Design the slide that carries an upright axis along a horizontal beam. The load is 8 kg with its centre about 150 mm from the rail; the screw pushes with up to 330 N.

The beam is a channel, open to the front. Heights are from its back, y across it:
- Channel walls: inner faces at y = ±41, rims at height 50.
- One rail at y = −22. Two guide blocks, centres 62 apart, 34 wide, tops at height 35, each with four M4 on 26 × 26, 5 deep.
- Ball nut on an axis at y = 12, height 38: body 28 × 47, flange at one end, four M5 on a 38 circle, two at y = 2.5 and two at y = 21.5. The screw is 16 mm.
- A fixed cover, y = ±38, from height 68.5 to 76, runs the whole length.
- The upright axis bolts on at height 82 with four M5, 54 along and 91 across.
- A home flag takes two M3 on the end away from the nut flange, at y = −29, heights 40 and 47.

Available length along the beam: 130 mm. Quantity: 60 yearly.

The load is in front of a cover that cannot move, so the slide has to reach round it. Two wings rise at the sides, from y = 39 to 52, and pass the cover with 1 mm each side. Their tops at 82 mm carry the upright axis on four M5 threads, 10.5 deep, in the middle of each wing.

Milled from 6061 in one piece, 124 mm long. A bolted assembly would put joints between nut, guides and load, and at 60 a year a casting pattern would not save the machining. The underside is cut first, then deck and wings, and the nut's bore from the end.

The deck is at 61 mm. Screw heads on it end at 65, 3.5 below the cover. M4 × 30 screws pass the 26 mm thick deck and hold 4 mm in the guide blocks.

Beside the guide blocks a rib reaches down to 16 mm and surrounds the nut's 28 mm bore. The middle is 80 wide, 1 mm clear of each channel wall, and the wings pass 1.5 mm over the rims.

The model, in CadQuery:

```python
"""X carriage."""

import math
import cadquery as cq

PITCH = {3: 0.5, 5: 0.8}  # ISO coarse threads
TAP_DRILL = {3: 2.5, 5: 4.2}
CLEAR = {4: 4.5}  # ISO 273, medium
LEAD_IN = 0.5
BOTH = (-1, 1)


def grid(a, b, at=(0, 0)):
    """Four points, a by b."""
    return [(at[0] + i * a / 2, at[1] + j * b / 2) for i in BOTH for j in BOTH]


def circle(d, angles):
    return [(d / 2 * math.cos(math.radians(a)), d / 2 * math.sin(math.radians(a))) for a in angles]


SEAT_Z = 7
MODULE_WALL = 6
FLAG_HOLES = (40, 47)
FLAG_FOOT = 8

RAIL_Y, RAIL_TOP, RAIL_M = -22, 28, 4
RAIL_HOLES = (26, 26)

SCREW_D, SCREW_Y, SCREW_Z = 16, 12, 38
SCREW_NUT = (28, 47)
SCREW_HOLES = circle(38, (60, 120, 240, 300))
SCREW_M = 5

W, H = 94, 50
LENGTH, DECK = 124, 61
WINGS = (39, 52, 82)
WING_HOLES = grid(54, 91)
WING_M = 5
BLOCKS = [(s * LENGTH / 4, RAIL_Y) for s in BOTH]
SWITCH_Y = SCREW_Y - 33


def shifted(points, by):
    return [(x + by[0], y + by[1]) for x, y in points]


def mirrored(half):
    """A whole outline from its right half."""
    return half + [(-x, y) for x, y in reversed(half)]


def tapped(plane, points, m, depth):
    """Blind threads, drilled two pitches deeper."""
    drill, deep = TAP_DRILL[m], depth + 2 * PITCH[m]
    hole = (
        cq.Workplane("XZ")
        .polyline([(0, 0), (m / 2, 0), (m / 2, depth), (drill / 2, depth), (drill / 2, deep), (0, deep + 0.3 * drill)])
        .close()
        .revolve(360, (0, 0), (0, 1))
        .val()
    )
    return plane.pushPoints(points).eachpoint(lambda loc: hole.moved(loc), useLocalCoordinates=True, combine=False)


half, side, under = LENGTH / 2, W / 2 - MODULE_WALL - 1, SEAT_Z + RAIL_TOP
inner, outer, top = WINGS

# deck with its wings
slide = (
    cq.Workplane("YZ", origin=(-half, 0, 0))
    .polyline(mirrored([(side, under), (side, H + 1.5), (outer, H + 1.5), (outer, top), (inner, top), (inner, DECK)]))
    .close()
    .extrude(LENGTH)
)

# nut housing
slide = slide.union(
    cq.Workplane("XY", origin=(0, SCREW_Y, 16)).rect(LENGTH, 33).extrude(under - 16)
)

# nut seat with its lead-in, and the screw's way through
nut_r, nut_depth, screw_r = SCREW_NUT[0] / 2, SCREW_NUT[1] + 0.5, SCREW_D / 2 + 1
slide = slide.cut(
    cq.Workplane("XY", origin=(-half, SCREW_Y, SCREW_Z))
    .polyline([
        (0, 0), (0, nut_r + LEAD_IN), (LEAD_IN, nut_r), (nut_depth, nut_r),
        (nut_depth, screw_r), (LENGTH, screw_r), (LENGTH, 0),
    ])
    .close()
    .revolve(360, (0, 0), (1, 0))
)

# nut screws
slide = slide.cut(
    tapped(cq.Workplane("YZ", origin=(-half, 0, 0)), shifted(SCREW_HOLES, (SCREW_Y, SCREW_Z)), SCREW_M, 2 * SCREW_M + 1.5)
)

# switch flag
slide = slide.cut(
    tapped(cq.Workplane("ZY", origin=(half, 0, 0)), [(z, SWITCH_Y - FLAG_FOOT) for z in FLAG_HOLES], 3, 6)
)

# rail blocks
slide = slide.cut(
    cq.Workplane("XY", origin=(0, 0, under))
    .pushPoints([p for at in BLOCKS for p in grid(*RAIL_HOLES, at)])
    .circle(CLEAR[RAIL_M] / 2)
    .extrude(DECK - under)
)

# wing threads
slide = slide.cut(
    tapped(cq.Workplane("YX", origin=(0, 0, top)), [(y, x) for x, y in WING_HOLES], WING_M, 2 * WING_M + 0.5)
)

result = slide
```
